A robot's wheeled foot needs an outer cover, the same piece for left and right. From the wheel's axle, with "out" measured from the robot's middle plane and "up" along the leg, which leans 20.5° forward: a metal spar's outer face lies 212 mm out, with M4 threads 55 mm fore and aft and 4 mm up. Pulleys end 235 mm out; the wheel is 150 × 32 mm, centred 190 mm out. An inner cover meets this one 175 mm out. A thigh cover, 219 mm out, is bonded on along an arc of 109.5 mm radius about a point 124 mm up. Ultrasonic pairs in 23 mm bezels, 29 mm apart, look outward 180 mm up and out of one edge 94 mm up. Two 10 mm floor sensors look down past the tyre. An 18 × 74 mm junction board sits 90 mm up, and a contact strip's lead enters either edge 35 mm up. On one side the M4 screws also hold a hose fitting, whose 8.6 and 8 mm pegs stand in the cover's screw wells; its hose pulls 133 N astern, 266 mm out. Twenty a year.

So many seats at different angles in one curved skin call for printing. I use PA12 with a 3 mm wall, then fill and paint it.

The pulleys set the width. They end 235 mm out, so the inside is at 236 mm and the face at 239 mm. From the thigh's 219 mm a round ramp swells out to that face. The joint follows the foot of the ramp, where a change of shape already draws a line. Tongues 2 mm thick reach 6 mm under the thigh's face, with 0.2 mm for glue.

The M4 screws clamp 13 mm bosses that stand on the spar, so a pull on the hose fitting goes to metal and not through the skin. The pull acts 54 mm off the spar, so over screws 110 mm apart it adds 133 × 54 / 110 = 65 N of tension to one of them, which is little for an M4. Their heads lie in wells 6 mm deep; on the hose side the fitting's pegs fill the wells, and the heads of longer screws bear on the fitting.

Both bottom corners have a floor sensor's seat, and both edges a hole for the strip's lead. That lets one shell serve either side turned half round; the unused lead hole is filled before painting. A raised oval with ribs decorates the face.

CAD program (CadQuery, mm):

```python
"""Outer foot shell, cut from a drawing of the whole leg's shell. The origin is where the shoulder's axis meets the robot's middle plane: x runs fore and aft, y down the leg with the wheel's axle at 490, z outward."""

import math
import cadquery as cq

WHEEL_R, WHEEL_W, TRACK = 75, 32, 380
LEG_LENGTH = 490
WALL = 3
CLEAR = {3: 3.4, 4: 4.5, 5: 5.5, 6: 6.6}  # clearance holes
PILOT = {2.2: 1.8, 2.9: 2.3}  # pilot holes for tapping screws
LAP = 6
LAP_T = 2
GLUE_GAP = 0.2
SONAR_PITCH = 29
SONAR_D = 23
SONAR_SEAT = 6
FLOOR_SENSOR_D, FLOOR_SENSOR_DEEP = 10, 8  # this shell's two optical floor sensors look down for stair edges
LEG_HALF, LEG_KNEE, LEG_END, CHEEK_R = 87, 225, 505, 66
THIGH_Y, FOOT_Y, LEG_PARTING, LEG_EDGE = (167, 219), (150, 239), 175, 8  # inner and outer faces of thigh and foot; where inner and outer shells part; edge radius
SWELL_R, SWELL_RUN, SWELL_OUTER_S = 95, 13, 366
FOOT_SCREWS = [(-55, 486), (55, 486)]
FACE_SONAR_S, EDGE_SONAR_S, EDGE_SONAR_Y = 310, 396, 195
SOLE_S, SOLE_HALF, SOLE_RIBS = (376, 501), 39, (365, 414, 463, 512)  # the raised oval: its two centres, half width and ribs
OUTER_JOINT_R = SWELL_R + SWELL_RUN + 1.5
BUMPER_Y = 225
BUMPER_LEAD_S, FOOT_LEAD = 455, 3  # where its lead goes into the foot; the sheathed leads in the foot
FOOT_SENSOR, FOOT_SENSOR_LEAN = (73, 510, 222), 20.5  # in both corners of the sole: on the leaning leg the front one looks plumb down, the rear one 41 degrees astern of plumb
SPAR_Y = 208
SPAR_T = 4
FOOT_BOARD, FOOT_BOARD_Y, FOOT_BOARD_HOLES = ((-67, 400), (18, 74)), 231, [(0, -33), (0, 33)]


def sin(a):
    return math.sin(math.radians(a))


def cos(a):
    return math.cos(math.radians(a))


def rods(d, z0, z1, points=((0, 0),), at="XY"):
    return cq.Workplane(at).workplane(offset=z0).pushPoints(list(points)).circle(d / 2).extrude(z1 - z0)


def block(x, y, z):
    size = [abs(b - a) for a, b in (x, y, z)]
    return cq.Workplane().box(*size).translate((sum(x) / 2, sum(y) / 2, sum(z) / 2))


def both_sides(half):
    """Mirrors the points (x, y) of half an outline about x = 0."""
    return [*half, *[(-x, y) for x, y in half[::-1] if x]]


def sonar_pad(seat):
    pad = cq.Sketch().rect(58, 27).vertices().fillet(6)
    return cq.Workplane(seat).workplane(offset=-SONAR_SEAT).placeSketch(pad).extrude(SONAR_SEAT + 5)


LEG_SEATS = [
    cq.Plane((0, FACE_SONAR_S, FOOT_Y[1])),
    cq.Plane((LEG_HALF, EDGE_SONAR_S, EDGE_SONAR_Y), (0, -1, 0), (1, 0, 0)),
]
FOOT_FLOOR_SEATS = [
    cq.Plane((way * FOOT_SENSOR[0], *FOOT_SENSOR[1:]), (0, 0, 1), (way * sin(FOOT_SENSOR_LEAN), cos(FOOT_SENSOR_LEAN), 0))
    for way in (1, -1)
]


def leg_slab(face, wall):
    """The leg below the knee, from the parting up to one face, drawn in by the wall."""
    lean = math.degrees(math.atan2(LEG_HALF - 50, 14))
    half = [
        (LEG_HALF - wall, LEG_KNEE),
        (LEG_HALF - wall, LEG_END - wall * math.tan(math.radians(lean / 2))),
        (50 - wall * cos(lean), LEG_END + 14 - wall * sin(lean)),
    ]
    base, height = LEG_PARTING - wall, face - LEG_PARTING
    slab = (
        cq.Workplane(origin=(0, 0, base))
        .polyline(both_sides(half)).close()
        .extrude(height)
        .union(rods(2 * (CHEEK_R - wall), base, base + height, [(0, LEG_LENGTH)]))
    )
    slab = slab.edges("|Z").edges(">>Y[-2]").fillet(9 - wall)
    slab = slab.edges("|Z").edges(">Y").fillet(22 + wall)
    return slab.faces(">Z").edges("not <Y").fillet(LEG_EDGE - wall)


def swelling(wall):
    """The foot's swelling on its outer face: a round ramp from the thigh's face up to the foot's."""
    r, low, high = SWELL_R - wall, THIGH_Y[1] - wall, FOOT_Y[1] - wall
    return (
        cq.Workplane("XZ", origin=(0, SWELL_OUTER_S, 0))
        .polyline([(0, 190), (r + SWELL_RUN, 190), (r + SWELL_RUN, low - 0.5), (r, high + 0.01), (0, high + 0.01)]).close()
        .revolve(360, (0, 0, 0), (0, 1, 0))
        .faces(">Z").edges().fillet(9 - wall)
        .union(block((-100, 100), (SWELL_OUTER_S, 600), (190, high + 1)))
    )


def leg_form(wall):
    return swelling(wall).intersect(leg_slab(FOOT_Y[1], wall)).union(leg_slab(THIGH_Y[1], wall))


def sole_slot(width, z0, z1):
    return (
        cq.Workplane(origin=(0, sum(SOLE_S) / 2, z0))
        .slot2D(SOLE_S[1] - SOLE_S[0] + width, width, 90)
        .extrude(z1 - z0)
    )


def sole_pattern():
    """The raised oval on the foot: a long groove inside a ring of pockets, which flared ribs part."""
    z0, z1 = FOOT_Y[1] + 0.8, FOOT_Y[1] + 5
    pockets = sole_slot(2 * SOLE_HALF - 15, z0, z1).cut(sole_slot(27, z0, z1))
    for s, lean in zip(SOLE_RIBS, (-9, 0, 0, 9)):
        for side in (-1, 1):
            rib = [(side * 5, s - 3 - lean / 3), (side * 40, s - 10 + lean), (side * 40, s + 10 + lean), (side * 5, s + 3 - lean / 3)]
            pockets = pockets.cut(cq.Workplane(origin=(0, 0, z0)).polyline(rib).close().extrude(z1 - z0))
    pockets = pockets.union(sole_slot(16, z0, z1))
    oval = sole_slot(2 * SOLE_HALF, FOOT_Y[1] - 1, FOOT_Y[1] + 3).faces(">Z").edges().fillet(2.5)
    return oval.cut(pockets)


FOOT_SEAT = SPAR_Y + 25  # where the shell's screw heads bear


def leg_shell():
    board = cq.Plane((*FOOT_BOARD[0], 0))

    room = (
        leg_form(WALL)
        .cut(rods(13, SPAR_Y + SPAR_T, 250, FOOT_SCREWS))
        .cut(rods(6, FOOT_BOARD_Y, 250, FOOT_BOARD_HOLES, board))
    )
    for seat in LEG_SEATS:
        room = room.cut(sonar_pad(seat))
    for seat in FOOT_FLOOR_SEATS:
        room = room.cut(rods(FLOOR_SENSOR_D + 5, -FLOOR_SENSOR_DEEP, 5, at=seat))

    shell = (
        leg_form(0)
        .cut(room)
        .union(sole_pattern())
        .cut(rods(2 * WHEEL_R + 7, (TRACK - WHEEL_W) / 2 - 3, (TRACK + WHEEL_W) / 2 + 3, [(0, LEG_LENGTH)]))
        .cut(rods(9, FOOT_SEAT, FOOT_SEAT + 20, FOOT_SCREWS))
        .cut(rods(CLEAR[4], SPAR_Y + 2, FOOT_SEAT, FOOT_SCREWS))
    )
    for seat in LEG_SEATS:
        eyes = [(-SONAR_PITCH / 2, 0), (SONAR_PITCH / 2, 0)]
        shell = shell.cut(rods(SONAR_D + 2 * GLUE_GAP, -SONAR_SEAT - 1, 6, eyes, seat))
    for seat in FOOT_FLOOR_SEATS:
        shell = shell.cut(rods(FLOOR_SENSOR_D + GLUE_GAP, -FLOOR_SENSOR_DEEP - 1, 6, at=seat))
    shell = shell.cut(rods(PILOT[2.2], FOOT_BOARD_Y, FOOT_BOARD_Y + 6, FOOT_BOARD_HOLES, board))
    return shell.cut(rods(FOOT_LEAD + 0.5, -100, 100, [(BUMPER_LEAD_S, BUMPER_Y)], "YZ"))  # for the bumper's lead; the hole in the rear edge is filled before the top coat


def outer_laps():
    """Tongues on the outer foot, under the thigh's face and inside both its edges."""
    face, edge = THIGH_Y[1] - WALL, LEG_HALF - WALL
    r, s = OUTER_JOINT_R, SWELL_OUTER_S - math.sqrt(OUTER_JOINT_R**2 - edge**2)
    lap = [(r - 3.5, face + 1), (r - 3.5, face - GLUE_GAP - LAP_T), (r + LAP, face - GLUE_GAP - LAP_T), (r + LAP, face - GLUE_GAP - 0.6), (r + LAP - 1, face - GLUE_GAP), (r - 0.5, face - GLUE_GAP), (r - 0.5, face + 1)]
    laps = [
        cq.Workplane("XZ")
        .polyline(lap).close()
        .revolve(70, (0, 0, 0), (0, 1, 0))
        .rotate((0, 0, 0), (0, 0, 1), -125)
        .translate((0, SWELL_OUTER_S, 0))
    ]
    for side in (1, -1):
        laps.append(block((side * (edge - GLUE_GAP - LAP_T), side * (edge - GLUE_GAP)), (s - LAP - 3, s + 12), (LEG_PARTING + 4, face - 9)))
        laps.append(block((side * (edge - 1), side * (edge + 1)), (s + 4, s + 12), (LEG_PARTING + 4, face - 9)))
    return laps


lower = rods(2 * OUTER_JOINT_R, 100, 300, [(0, SWELL_OUTER_S)]).union(
    block((-200, 200), (SWELL_OUTER_S, 600), (100, 300))
)
piece = leg_shell().intersect(lower)
for tongue in outer_laps():
    piece = piece.union(tongue)

result = piece
```
